One of four landing legs under a toy quadcopter, sold as a spare as well.

- Datum: the craft's centre line and its flat belly. The leg runs outward along a diagonal.
- Belly: flat to about 45 mm from the centre, then rising. It offers a socket 3.1 mm across and 3.9 deep at 40.5 mm, and a boss for a 1.7 x 7 mm tapping screw, driven from below, at 30.5 mm.
- Floor: 61.5 mm below the belly. The foot stands 82 mm from the centre.
- Battery bay: its side walls are 14.7 mm from the fore-and-aft centre line and hang 7 mm below the belly; stay clear.
- Load: 7.5 N up on the foot in a hard flat landing. Sideways knocks are common.
- It is changed at home with a small screwdriver.
- Needed: 400,000 a year, besides spares.

A leg that splays outward is bent by every landing, so I choose polypropylene, which gives before it cracks. A solid leg would be heavy and slow to cool. I mould it as a channel, open toward the craft's centre, with side walls from 0.9 mm along the leg. They thin to about 0.7 mm at the inner end of the shoe by the screw, and to just over 0.6 mm at the heel, on the inner side above the foot.

A 3 mm peg and one screw hold it, and together they stop it from turning. The 7.5 N at the foot tries to lever the screw out. If the top plate bears at its outer edge, 45 mm out, the screw pulls 7.5 x 37/14.5 = 19 N; if it bears at the peg, 31 N. The plate under the screw is therefore 1.8 mm thick, and a shoe carries the channel's walls on past the screw, which sits in a closed eye between them.

The leg tapers toward the ankle, where the lever is short, and ends in a round foot 8.6 mm across. The gate is under the foot, the thickest part. One slide forms the eye.

The model, in CadQuery:

```python
"""Leg. x runs outward along the diagonal from the craft's centre line, and z up from the floor; the belly lies at z = 61.5."""

import math
import cadquery as cq

ROTOR_SPACING = 165
ARM = ROTOR_SPACING / math.sqrt(2)
DRAFT = 1
SLOPE = math.tan(math.radians(DRAFT))
PLAY = 0.1
LEG_CLEAR_D = 1.9
SEAM = 75
BELLY = 61.5
BAY_HALF = 13.5
LEG = [(BELLY, 34.5, 11, 1, 4), (55, 41, 10, 1, 3.8), (48, 47.5, 8.8, 1, 3.5), (38, 56.4, 7, 1, 3.1), (27, 64.8, 5.2, 1.1, 2.7),
       (18, 71, 3.8, 1.5, 2.4), (12, 75.2, 2.9, 2, 2.3), (8.5, 77.7, 2.7, 2.5, 2.5), (5.5, 79.7, 3.5, 3.5, 3.5), (3, 81.2, 4.3, 4.3, 4.3),
       (1.2, 81.8, 4, 4, 4), (0, 82, 2.6, 2.6, 2.6)]
LEG_HEEL, LEG_HEEL_HALF = [(72, 11.4), (71.7, 12.4), (71.6, 15.5), (72.6, 15.5), (79.5, 6), (80, 1.8), (78.6, 1.8)], 2.2
LEG_WALL = 0.9
LEG_GROOVE_HALF = 2.65
LEG_SOLE = 1.8
LEG_TAB = 1.9
LEG_SCREW = 30.5
PEG_X = 40.5
PEG_D = 3
PEG_H = 3.5
LEG_SHOE, LEG_SHOE_HALF = [(LEG_SCREW - 2.6, BELLY), (LEG[0][1] + 1.5, BELLY), (42.5, 54), (41, 54), (LEG_SCREW - 2.6, BELLY - LEG_TAB - 0.6)], 3.7


def prism_y(points, y0, y1):
    """An (x, z) outline drawn out from y0 to y1."""
    return cq.Workplane("XZ", origin=(0, y1, 0)).polyline(points).close().extrude(y1 - y0)


def curve(points, tangents, parameters):
    """A spline through points, with its end tangents taken at full length."""
    return cq.Edge.makeSpline([cq.Vector(*p) for p in points], tangents=[cq.Vector(*t) for t in tangents], parameters=parameters, scale=False)


def leg_section(z, x, front, back, half):
    """Two half ellipses that meet at the widest line, with draft."""
    k = math.sqrt(0.5)
    arcs = [curve([(x, -s * half, z), (x + s * d * k, -s * half * k, z), (x + s * d, 0, z), (x + s * d * k, s * half * k, z), (x, s * half, z)],
                  [(s * d * 0.75, s * d * 0.04, 0), (-s * d * 0.75, s * d * 0.04, 0)], [0, 1, 2, 3, 4]) for s, d in ((1, front), (-1, back))]
    return cq.Wire.assembleEdges(arcs)


def leg_channel():
    """The groove in a leg's inner side, from under its top plate to the foot."""
    rows = [*LEG[:7], (LEG[10][0], LEG[10][1], *LEG[6][2:])]
    sections = []
    for z, x, front, back, half in rows:
        w, tip = min(half - LEG_WALL, LEG_GROOVE_HALF), x + front - LEG_WALL - 0.1 * front
        nose = curve([(x, -w, z), (tip, 0, z), (x, w, z)], [(tip - x, 0.05 * (tip - x), 0), (x - tip, 0.05 * (tip - x), 0)], [0, 1.6, 3.2])
        corners = [cq.Vector(*p) for p in ((x, w, z), (x - 14, w + 0.25, z), (x - 14, -w - 0.25, z), (x, -w, z))]
        sides = [cq.Edge.makeLine(a, b) for a, b in zip(corners, corners[1:])]
        sections.append(cq.Wire.assembleEdges([nose, *sides]))
    roof, floor = BELLY - LEG_TAB, LEG_SOLE
    limits = prism_y([(0, roof + SLOPE * LEG_SCREW), (ARM, roof - SLOPE * (ARM - LEG_SCREW)), (ARM, floor + SLOPE * (ARM - LEG[9][1])), (0, floor - SLOPE * LEG[9][1])], -BAY_HALF, BAY_HALF)
    return cq.Workplane(obj=cq.Solid.makeLoft(sections)).intersect(limits)


def leg_spur(profile, half):
    """An (x, z) outline on a leg's inner side, which narrows inward for draft."""
    x0, x1 = min(x for x, _ in profile) - 1, max(x for x, _ in profile) + 1
    narrow = half - 0.6 * SLOPE * (x1 - x0)
    return (
        cq.Workplane("XY")
        .polyline([(x0, -narrow), (x1, -half), (x1, half), (x0, narrow)])
        .close()
        .extrude(SEAM)
        .intersect(prism_y(profile, -2 * half, 2 * half))
    )


def leg_screw_hole():
    return cq.Workplane("XY", origin=(LEG_SCREW, 0, BELLY - LEG_TAB - PLAY)).circle(LEG_CLEAR_D / 2).extrude(LEG_TAB + PLAY)


leg = cq.Workplane(obj=cq.Solid.makeLoft([leg_section(*row) for row in LEG]))
leg = leg.union(leg_spur(LEG_HEEL, LEG_HEEL_HALF))
# The shoe carries the channel's walls on past the screw, which sits in a closed eye between them
leg = leg.union(leg_spur(LEG_SHOE, LEG_SHOE_HALF))
leg = leg.cut(leg_screw_hole())
leg = leg.cut(leg_channel())
fall = BELLY - 0.6 * SLOPE * PEG_X
leg = leg.cut(prism_y([(0, fall), (PEG_X, BELLY), (2 * PEG_X, fall), (2 * PEG_X, SEAM), (0, SEAM)], -BAY_HALF, BAY_HALF))
peg = cq.Workplane("XY", origin=(PEG_X, 0, BELLY - 0.5)).circle(PEG_D / 2).extrude(PEG_H + 0.5)
leg = leg.union(peg).faces(">Z").edges().chamfer(0.4)

result = leg
```
